At each end of a lithium battery pack, one conductor joins the last two cells in parallel and takes the pack's main lead. Measured from the midpoint between the two cells' axes, which are 19.5 mm apart, the cells' contact faces lie flush in a plastic holder that ends 11.25 mm outboard; two lips 1.8 mm high leave a channel 30 mm wide, and the next conductor begins 13.5 mm inboard. At the pack's plus end those faces are buttons 6.6 mm across, 1.2 mm above the can's rim, which is minus and lies under an insulating ring 0.3 mm thick. It carries up to 6 A inside a sealed case, is spot-welded to steel cell ends and soldered to the lead; 40,000 are needed a year.

Spot welding to a thin cell end wants a thin strip with some resistance, and soldering wants a surface that wets. Mild steel, 0.3 mm thick and nickel-plated, gives both for little money. At 6 A the loss is only about 12 mW: the 14 mm from cells to lead make 0.23 milliohm at full width, and the crowding of the current at the welds and the hole adds about 0.1.

The link is 29 mm wide, so it drops between the lips with 0.5 mm to spare on each side and reaches 4.75 mm past both cells' axes. It starts 6 mm inboard of their axes, which leaves 7.5 mm to the next conductor. At the plus end it lies 0.9 mm above the insulating rings, which must be on before it is welded, and the welds go on the buttons only: a link that touches a can's rim shorts the cell.

Outboard it runs to 18 mm. The 2 mm hole for the lead is at 14 mm, beyond the edge of the holder, so the soldering iron stays clear of the plastic and the cells. Corners of 2 mm won't cut the insulation laid over them.

One stroke of a compound die cuts outline and hole together.

The model, in CadQuery:

```python
"""End link. Its origin lies over the last pair of cells; the pack's lead is soldered in its hole."""

import cadquery as cq

LINK_T, LINK_W = 0.3, 29
LINK_LAP, LINK_HOLE, END_LINK_L, END_LINK_HOLE = 6, 2, 24, 14

result = (
    cq.Workplane("XY")
    .center(END_LINK_L / 2 - LINK_LAP, 0)
    .rect(END_LINK_L, LINK_W)
    .extrude(LINK_T)
    .edges("|Z")
    .fillet(2)
    .cut(cq.Workplane("XY").center(END_LINK_HOLE, 0).circle(LINK_HOLE / 2).extrude(LINK_T))
)
```
